We need the fixed foot of a floor-standing robot arm, 400 a year. Datum: floor z 0, first axis at x = y = 0, x to the rear.

- Floor: four M16 threads on a 314 mm square.
- Reducer: its fixed face sits at z 82, with a 176 mm pilot 4 mm deep, nine M12 threads on a 142 mm circle and an 8 mm dowel at radius 52. Its screws come from below.
- A 48 mm cable tube stands on the axis. Its 58 mm collar, 4 mm thick, lies on an O-ring under the reducer's face.
- Turning above: reducer, radius 100 down to z 88 and radius 125 down to z 110; a lug, out to radius 181, down to z 141; the turret's hub, radius 128 down to z 142 and radius 138 down to z 148; its motor pad, out to radius 172, down to z 182; the rest of the turret from z 186.
- End stop: seat at z 112, M12 at x 156, y ±36, pushed sideways with 12 kN at z 158.
- Rear box: face at x 198, M6 at 110 × 92 about z 85; a 33 mm harness enters at z 48.
- Harness clamp: two M5, 54 mm apart, at x 122 on a face at z 45 under the deck.
- Pins: two 12 mm floor dowels at x 163, y ±128; an 8 mm pin from the turret at x 139, y -80, which sets the first axis to zero.
- Grease: the reducer's M8 outlet at radius 35, 120° from x, is led by a tube to an M8 plug in the drum.

Peak loads at the floor are 3,200 N m overturning and 1,900 N m twisting. Coolant drips in.

The reducer's moment has to get from a 142 mm bolt circle to anchors 314 mm apart, round an open middle for the harness. Ductile iron gives stiffness, and a cored sand casting gives the hollow drum.

- The reducer sits on an 18 mm boss in an 8 mm deck. Six 6 mm ribs carry the deck. They stand midway between screws, so each M12 stays reachable, then sweep down the wall to the plate. None crosses the harness's way in.
- The drum's wall is about 6 mm below the deck. Above, draft on both sides thickens it from 5.7 mm near the rim to 9.5 mm at the deck. It ends at z 183, 3 mm under the turret.
- Only four feet, 3 mm proud of the plate, are milled to stand on the floor. At the overturning peak two anchors share 3,200/0.314 = 10 kN when the arm tips toward a side. Toward a corner, one anchor takes up to 3,200/(0.314 × √2) = 7.2 kN.
- The stop's two bosses are tied to the wall and to each other, because their load is sideways.
- Six 6.6 mm holes drain the deck. Five stand at radius 140, but they miss the pocket that the stop's bosses, their ties and the drum's wall close off, where coolant would stand up to 29 mm deep. The sixth drains that pocket, at x 173, y 22, so that it also drips clear of the harness.
- Pilot and dowel hole are cut in one set-up, within 0.03 mm.

The model, in build123d:

```python
"""Base."""

import math
from functools import cache
from typing import NamedTuple
from build123d import *

STOCK = 2.5  # on cast faces that are machined
DRAFT = 1.2
LEAD_IN = 0.6  # chamfer at the mouth of each seat
CUTTER_CORNER = 10  # radius that the mill leaves in a faced pocket
PITCH = {3: 0.5, 4: 0.7, 5: 0.8, 6: 1, 8: 1.25, 10: 1.5, 12: 1.75}
TAP_DRILL = {3: 2.5, 4: 3.3, 5: 4.2, 6: 5, 8: 6.8, 10: 8.5, 12: 10.2}
CLEAR = {3: 3.4, 4: 4.5, 5: 5.5, 6: 6.6, 8: 9, 10: 11, 12: 13.5}
DRILL_POINT = 140


def up(z, x=0, y=0):
    return Plane((x, y, z), (1, 0, 0), (0, 0, 1))


def down(z, x=0, y=0):
    return Plane((x, y, z), (1, 0, 0), (0, 0, -1))


def near(y, x=0, z=0):
    return Plane((x, y, z), (1, 0, 0), (0, -1, 0))


def rear(x, y=0, z=0):
    return Plane((x, y, z), (0, 1, 0), (1, 0, 0))


def polar(radius, angle):
    return radius * math.cos(math.radians(angle)), radius * math.sin(math.radians(angle))


def ring(count, circle, first=None):
    """Evenly spaced points on a bolt circle; they straddle the x axis unless the first angle is given."""
    return [polar(circle / 2, (180 / count if first is None else first) + 360 * k / count) for k in range(count)]


def corners(width, height):
    return [(a * width / 2, b * height / 2) for a, b in ((1, 1), (-1, 1), (-1, -1), (1, -1))]


class Holes(NamedTuple):
    """Like holes that enter a face. kind: drill and thread go through; tap, ream and spot are blind. sink: a counterbore's diameter and depth."""
    face: Plane
    points: list
    d: float
    depth: float
    kind: str = "drill"
    sink: tuple = ()
    rise: float = 0  # metal that may stand above the face

    def places(self, lift=0):
        return [self.face.location * Pos(x, y, lift) for x, y in self.points]

    def seats(self):
        return self.places(-self.sink[1] if self.sink else 0)

    def drilled(self):
        """Diameter and full-diameter depth of the drill."""
        if self.kind == "tap":
            return TAP_DRILL[self.d], self.depth + 2.5 * PITCH[self.d]
        if self.kind == "ream":
            return self.d - 0.2 if self.d < 13 else round(self.d) - 0.5, self.depth + 1.5
        return (TAP_DRILL[self.d] if self.kind == "thread" else self.d), self.depth

    def from_behind(self, wall):
        """The same holes, drilled from the other side of a wall."""
        face = Plane(self.face.origin - self.face.z_dir * wall, self.face.x_dir, -self.face.z_dir)
        return Holes(face, [(x, -y) for x, y in self.points], self.d, self.depth, self.kind)

    def spot_faces(self):
        return Holes(self.face, self.points, *self.sink, "spot")

    def threads(self):
        return [{"male": False, "d": self.d, "pitch": PITCH[self.d], "from": list(a.position), "to": list(b.position)}
                for a, b in zip(self.places(), self.places(-self.depth))]


class Seat(NamedTuple):
    """A stepped bore: (diameter, depth) from the face inward. rim: the diameter that is faced round it. cored: how many steps are cast."""
    face: Plane
    steps: list
    rim: float = 0
    cored: int = 9

    def stages(self):
        """Each step as (diameter, start, end, lead-in)."""
        starts = [0] + [depth for _, depth in self.steps]
        return [(d, start, end, LEAD_IN * (end - start > 2.5)) for (d, end), start in zip(self.steps, starts)]


class Facing(NamedTuple):
    """A milled flat, centred on its face."""
    face: Plane
    width: float
    height: float
    rise: float = 2 * STOCK


def outline(points, on=Plane.XY):
    """A polygon on a plane; a third number rounds that corner."""
    area = sum(a[0] * b[1] - a[1] * b[0] for a, b in zip(points, points[1:] + points[:1]))
    with BuildSketch() as s:
        Polygon(*[p[:2] for p in (points if area > 0 else points[::-1])], align=None)
        for x, y, radius in (p for p in points if len(p) > 2):
            fillet(s.vertices().sort_by_distance((x, y, 0))[0], radius)
    return on * s.sketch


def prism(points, on, length, taper=0):
    with BuildPart() as p:
        extrude(outline(points, on), length, dir=on.z_dir, taper=taper)
    return p.part


def revolved(points, on=Plane.XY):
    with BuildPart() as p:
        revolve(outline(points, Plane.XZ), Axis.Z)
    return on.location * p.part


def rod(on, d, length):
    return Solid.make_cylinder(d / 2, length, on)


def drill(*groups):
    for g in groups:
        top, mouth = g.rise + 0.1, (g.sink or (g.d, 0))[0] / 2
        shape = [(0, top), (mouth, top)] + ([(mouth, -g.sink[1]), (g.d / 2, -g.sink[1])] if g.sink else []) + [(g.d / 2, -g.depth)]
        d, depth = g.drilled()
        if g.kind in ("tap", "ream"):
            shape += [(d / 2, -g.depth), (d / 2, -depth), (0, -depth - d / 2 / math.tan(math.radians(DRILL_POINT / 2)))]
        else:
            shape += [(0, -g.depth)]
        tool = revolved(shape)
        add([place * tool for place in g.places()], mode=Mode.SUBTRACT)


def bore(*seats):
    for s in seats:
        first = s.steps[0][0] / 2 + LEAD_IN
        shape = [(0, 2 * STOCK), (s.rim / 2 or first, 2 * STOCK)] + ([(s.rim / 2, 0)] if s.rim else [])
        for d, start, end, lead in s.stages():
            shape += ([(d / 2 + lead, -start)] if lead else []) + [(d / 2, -start - lead), (d / 2, -end)]
        add(revolved(shape + [(0, -end)], s.face), mode=Mode.SUBTRACT)


def face_off(*flats):
    for f in flats:
        add(prism([(*c, CUTTER_CORNER) for c in corners(f.width, f.height)], f.face, f.rise), mode=Mode.SUBTRACT)


class Reducer(NamedTuple):
    """Along z from the output face: the case's flange lies from flange[0] to flange[1]."""
    length: float
    output: float
    body: float
    outer: float
    flange: tuple
    case_bolts: list
    case_screw: int
    output_bolts: list
    output_screw: int
    ratio: float


J1_REDUCER = Reducer(72, 176, 200, 250, (38, 60), ring(16, 233)[1:-1], 10, ring(9, 142), 12, 36.75)
PILOT_DEPTH = 4  # how far a reducer's output sits in its link
DOWEL, DOWEL_LENGTH = 8, 20
J1_DOWEL = [(52, 0)]
ZERO_PIN = 8
GLAND_WIDTH = 2.6
GLAND_DEPTH = 1.5
PLUG = 8
SADDLE = (33, 54)
SADDLE_WIDTH = 14


def saddle_taps(face, size):
    """For a clamp whose bundle runs along the face's x axis."""
    return Holes(face, [(0, s * size[1] / 2) for s in (1, -1)], 5, 10, "tap")


IRON_WALL, WELL_WALL = 6, 5.5
DRUM_R, DRUM_TOP, DRUM_TAPER, DRUM_LIP = 193, 183, 1.8, 7
PLATE, PLATE_TOP, PLATE_CORNER, PLATE_BLEND = 356, 28, 22, 7
ANCHOR_PITCH, ANCHOR_D = 314, 18  # M16 anchors
FOOT, FOOT_PITCH, FOOT_RISE = 62, 290, 3
DECK_TOP, DECK, DECK_BOSS_R, DECK_UNDER, J1_FACE = 80, 8, 97, 64, 82
RIB_ANGLES, RIB_LOW, RIB_FOOT = (40, 80, 160), 44, 8  # to each side of the harness, between the reducer's screws; their lower edge, and where they meet the plate
RIB_START, RIB_KNEES, RIB_BLEND = 40, (85, 160), 40  # each rib grows out of the deck's boss, runs level, and sweeps down the wall
STOP_R = 160
STOP_FACE = 112
STOP_BOSS = 32
STOP_BOLTS = [(-4, y) for y in (-36, 36)]
J1_ZERO, J1_ZERO_TOP, J1_ZERO_BOSS = polar(STOP_R, -30), 136, 20
OUTLET_R, OUTLET_ANGLE, OUTLET_Z, OUTLET_BOSS = 35, 120, 50, (20, 22)  # old grease leaves the first reducer through a tube to a plug in the drum
BOX_FRONT = 198
BOX_HALF = 80
BOX_LOW = 14
BOX_TOP = 156
BOX_MID = (BOX_LOW + BOX_TOP) / 2
HARNESS_Z = 48
GROMMET_HOLE = 43
SADDLE_X, SADDLE_Z = 122, 45  # the harness clamp under the deck
TUBE_D = 48
TUBE_COLLAR = 58
TUBE_COLLAR_HEIGHT = 4
BOX_BOLTS = corners(110, 92)
BASE_FEET = [Facing(down(0, x, y), FOOT + 14, FOOT + 14) for x, y in corners(FOOT_PITCH, FOOT_PITCH)]
BASE_REAR = Facing(rear(BOX_FRONT, 0, BOX_MID - 5), 2 * BOX_HALF + 24, BOX_TOP + 24, 3 * STOCK)
BASE_SEAT = Seat(up(J1_FACE + PILOT_DEPTH), [
    (J1_REDUCER.output, PILOT_DEPTH), (TUBE_COLLAR, PILOT_DEPTH + TUBE_COLLAR_HEIGHT),
    (TUBE_D + 2 * GLAND_WIDTH, PILOT_DEPTH + TUBE_COLLAR_HEIGHT + GLAND_DEPTH), (TUBE_D, J1_FACE + PILOT_DEPTH - DECK_UNDER + 1)], 2 * DECK_BOSS_R + 8, 0)
BASE_PORT = Seat(rear(BOX_FRONT, 0, HARNESS_Z), [(GROMMET_HOLE, 16)], cored=0)
ANCHOR_HOLES = Holes(up(PLATE_TOP), corners(ANCHOR_PITCH, ANCHOR_PITCH), ANCHOR_D, PLATE_TOP + STOCK + 1)
BASE_DOWELS = Holes(down(0), [(ANCHOR_PITCH / 2 + 6, y) for y in (-128, 128)], 12, 16, "ream")
J1_OUTPUT_HOLES = Holes(down(DECK_UNDER), J1_REDUCER.output_bolts, CLEAR[12], J1_FACE - DECK_UNDER + 1, sink=(20, 2))
J1_DOWEL_HOLE = Holes(up(J1_FACE), J1_DOWEL, DOWEL, DOWEL_LENGTH / 2, "ream")
STOP_SPOTS = Holes(up(STOP_FACE + STOCK, STOP_R), STOP_BOLTS, STOP_BOSS + 2, STOCK, "spot")
J1_STOP_TAPS = Holes(up(STOP_FACE, STOP_R), STOP_BOLTS, 12, 24, "tap")
BASE_ZERO_HOLE = Holes(up(J1_ZERO_TOP), [J1_ZERO], ZERO_PIN, 12, "ream")
DECK_OUTLET = Holes(down(DECK_UNDER), [polar(OUTLET_R, -OUTLET_ANGLE)], PLUG, J1_FACE - DECK_UNDER + 1, "thread")
DRUM_OUTLET = Holes(Plane((*polar(DRUM_R + 1, OUTLET_ANGLE), OUTLET_Z), (0, 0, 1), (*polar(1, OUTLET_ANGLE), 0)), [(0, 0)], PLUG, OUTLET_BOSS[1] + 1, "thread", rise=1)
DECK_DRAINS = Holes(up(DECK_TOP), [*[polar(140, a) for a in (60, 120, 180, 240, 300)], (173, 22)], 6.6, DECK + 1)  # the last drains the pocket between the stop's bosses and the wall, to one side of the harness
SADDLE_TAPS = saddle_taps(down(SADDLE_Z, SADDLE_X), SADDLE)
BOX_TAPS = Holes(rear(BOX_FRONT, 0, BOX_MID), BOX_BOLTS, 6, 12, "tap")


def base_room():
    """The hollow under the deck, with the deck's boss and ribs left standing."""
    wall = DRUM_R - IRON_WALL
    with BuildPart() as p:
        add(revolved([(0, -2 * STOCK), (wall + DRUM_TAPER, -2 * STOCK), (wall, DECK_TOP - DECK, 5), (DECK_BOSS_R - 4, DECK_TOP - DECK, 4), (DECK_BOSS_R - 10, DECK_UNDER, 4), (0, DECK_UNDER)]))
        rib = prism([(RIB_START, DECK_UNDER), *[(r, RIB_LOW, RIB_BLEND) for r in RIB_KNEES], (DRUM_R, RIB_FOOT), (DRUM_R, DECK_TOP), (RIB_START, DECK_TOP)], near(IRON_WALL / 2), IRON_WALL)
        add([Rot(0, 0, side * angle) * rib for angle in RIB_ANGLES for side in (1, -1)], mode=Mode.SUBTRACT)
        add(prism([(*c, 6) for c in corners(SADDLE_WIDTH, SADDLE[1] + SADDLE_WIDTH)], up(SADDLE_Z, SADDLE_X), DECK_TOP - SADDLE_Z, -2), mode=Mode.SUBTRACT)
        add(rod(DRUM_OUTLET.face.offset(-OUTLET_BOSS[1]), *OUTLET_BOSS), mode=Mode.SUBTRACT)
    return p.part


@cache
def base_skin():
    top_r, boss = DRUM_R - DRUM_TAPER, J1_FACE + PILOT_DEPTH + STOCK
    with BuildPart() as p:
        add(prism([(*c, PLATE_CORNER) for c in corners(PLATE, PLATE)], up(FOOT_RISE), PLATE_TOP - FOOT_RISE, 2))
        fillet(p.edges().group_by(Axis.Z)[-1], 3)
        add(revolved([(0, FOOT_RISE), (DRUM_R + DRUM_TAPER, FOOT_RISE), (top_r, DRUM_TOP - DRUM_LIP), (top_r - 2.4, DRUM_TOP), (0, DRUM_TOP)]))
        with BuildPart(mode=Mode.ADD):
            foot_r = DRUM_R + 1
            add(revolved([(foot_r - 4, PLATE_TOP - 1), (foot_r + 9, PLATE_TOP - 1), (foot_r + 9, PLATE_TOP - 0.1), (foot_r, PLATE_TOP, PLATE_BLEND), (foot_r, PLATE_TOP + 9), (foot_r - 4, PLATE_TOP + 9)]))
            add(prism(corners(PLATE - 8, PLATE - 8), up(PLATE_TOP - 2), 14, 20), mode=Mode.INTERSECT)
        pad = [(DRUM_R - 40, -BOX_HALF - 2), (BOX_FRONT + 2 * STOCK, -BOX_HALF - 2, 5), (BOX_FRONT + 2 * STOCK, BOX_HALF + 2, 5), (DRUM_R - 40, BOX_HALF + 2)]
        add(prism(pad, up(FOOT_RISE), BOX_TOP - FOOT_RISE, DRAFT))
        add([prism([(*c, 18) for c in corners(FOOT, FOOT)], down(FOOT_RISE, x, y), FOOT_RISE + STOCK, 5) for x, y in corners(FOOT_PITCH, FOOT_PITCH)])
        well = [(0, DRUM_TOP + 1), (top_r - WELL_WALL, DRUM_TOP + 1), (top_r - WELL_WALL - 2, DECK_TOP, 5), (DECK_BOSS_R + 2, DECK_TOP, 3), (DECK_BOSS_R, boss), (0, boss)]
        add(revolved(well), mode=Mode.SUBTRACT)
        # bosses under the stop block, tied to the wall and to each other, and a post for the zeroing pin
        low = DECK_TOP - 2
        for x, y in STOP_BOLTS:
            add(prism([(*c, STOP_BOSS / 2 - 0.5) for c in corners(STOP_BOSS, STOP_BOSS)], down(STOP_FACE + STOCK, STOP_R + x, y), STOP_FACE + STOCK - low, -2))
            add(prism(corners(DRUM_R - STOP_R - 4, 12), up(low, (DRUM_R + STOP_R) / 2 - 8, y), STOP_FACE - 3 - low, 2))
        add(prism(corners(12, 2 * STOP_BOLTS[1][1]), up(low, STOP_R + STOP_BOLTS[0][0]), STOP_FACE - 3 - low, 2))
        add(Solid.make_cone(J1_ZERO_BOSS / 2 + 2, J1_ZERO_BOSS / 2, J1_ZERO_TOP - low, up(low, *J1_ZERO)))
    return p.part


@cache
def base_casting():
    with BuildPart() as p:
        add(base_skin())
        add(base_room(), mode=Mode.SUBTRACT)
    return p.part


with BuildPart() as p:
    add(base_casting())
    face_off(*BASE_FEET, BASE_REAR)
    bore(BASE_SEAT, BASE_PORT)
    drill(ANCHOR_HOLES, DECK_DRAINS, BASE_DOWELS, J1_OUTPUT_HOLES, J1_DOWEL_HOLE, STOP_SPOTS, J1_STOP_TAPS, BASE_ZERO_HOLE, DECK_OUTLET, DRUM_OUTLET, SADDLE_TAPS, BOX_TAPS)

result = p.part
```
